- The bone of a robot's upper arm, between the shoulder's roll servo and the elbow's servo.
- Datum: the roll axis, which runs along x; z up. The elbow's axis runs along y at z = -183.
- Both servos are alike: the case is 30 mm wide and 37 long along its axis. It ends 50 mm from the axis toward the arm's middle, followed by a motor 28 mm across and 36 long.
- Each of the case's 30 mm-spaced flanks has four M4 threads, 24 mm apart across the arm, at 35 and 44 mm from the axis.
- A soft cover's core slides over the link, pegged from behind by an M4 screw at z = -92. The cover is 69 mm wide inside.
- Fore-and-aft bending up to 25 N m.
- 30 a year.

The two motors lie in line, so the link can be a tube round them. A 35 mm square tube with 2.5 mm walls is 30 mm inside, 1 mm clear of each motor all round. It is stock 6063-T6, sawn to 125 mm and black anodised.

The servo cases are 37 mm long along their axes and would not fit inside. So each end is milled into a fork, 30.1 mm wide and 28 deep, whose two cheeks grip the threaded flanks. The forks stand at right angles, as the axes do. Their 6.5 mm inner corners begin just past the end of the case.

The weakest section is a fork at a row of screw holes. There 25 N m on two cheeks, 35 mm wide and 2.45 thick, gives about 39 MPa, far below yield.

The cover's screw enters at z = -92, in the 11 mm between the ends of the two motors.

CAD program (FreeCAD, mm):

```python
"""Upper arm link. Square tube, forked at each end round a servo."""

import FreeCAD as App
import Part
from FreeCAD import Vector

RIGHT, LEFT = -1, 1
SIDES = (RIGHT, LEFT)
CLEAR = {3: 3.4, 4: 4.5, 5: 5.5, 6: 6.6, 8: 9}
SERVO_W = 30
SERVO_ROWS = (35, 44)
SERVO_GAUGE = 24
UPPER_ARM = 183
LINK, LINK_WALL, LINK_TOP, LINK_FORK, LINK_CORNER, LINK_SCREW_Z = 35, 2.5, -29, 28, 6.5, -92
LINK_GAP = SERVO_W + 0.1


def block(x0, x1, y0, y1, z0, z1):
    """A box between two values on each axis."""
    return Part.makeBox(abs(x1 - x0), abs(y1 - y0), abs(z1 - z0), Vector(min(x0, x1), min(y0, y1), min(z0, z1)))


def both(value):
    return -value, value


def facing(way, points):
    """Places that point that way: where a screw's head, or a hole's mouth, looks."""
    return [(Vector(*p), Vector(*way)) for p in points]


def holes(places, d, depth):
    return [Part.makeCylinder(d / 2, depth, p, -way) for p, way in places]


def rounded(box, length, radius):
    """The box with its edges of that length rounded."""
    return box.makeFillet(radius, [e for e in box.Edges if abs(e.Length - length) < 1e-6])


AFT = (-1, 0, 0)
LINK_BOTTOM = -UPPER_ARM - LINK_TOP
ROLL_SERVO_SCREWS = [(Vector(x, s * LINK / 2, -z), Vector(0, s, 0)) for s in SIDES for x in both(SERVO_GAUGE / 2) for z in SERVO_ROWS]
ELBOW_SERVO_SCREWS = [(Vector(s * LINK / 2, y, z - UPPER_ARM), Vector(s, 0, 0)) for s in SIDES for y in both(SERVO_GAUGE / 2) for z in SERVO_ROWS]
SHELL_SCREW = facing(AFT, [(-LINK / 2, 0, LINK_SCREW_Z)])
SHELL_PEG_D = 4.2

link = block(*both(LINK / 2), *both(LINK / 2), LINK_BOTTOM, LINK_TOP)
link = link.cut(block(*both(SERVO_W / 2), *both(SERVO_W / 2), LINK_BOTTOM, LINK_TOP))

top_gap = block(*both(LINK), *both(LINK_GAP / 2), LINK_TOP - LINK_FORK, LINK_TOP + LINK_FORK)
bottom_gap = block(*both(LINK_GAP / 2), *both(LINK), LINK_BOTTOM - LINK_FORK, LINK_BOTTOM + LINK_FORK)
for gap in (top_gap, bottom_gap):
    link = link.cut(rounded(gap, 2 * LINK, LINK_CORNER))

link = link.cut(holes(ROLL_SERVO_SCREWS + ELBOW_SERVO_SCREWS, CLEAR[4], LINK_WALL))
link = link.cut(holes(SHELL_SCREW, SHELL_PEG_D, LINK_WALL))

result = link.removeSplitter()
Part.show(result)
```
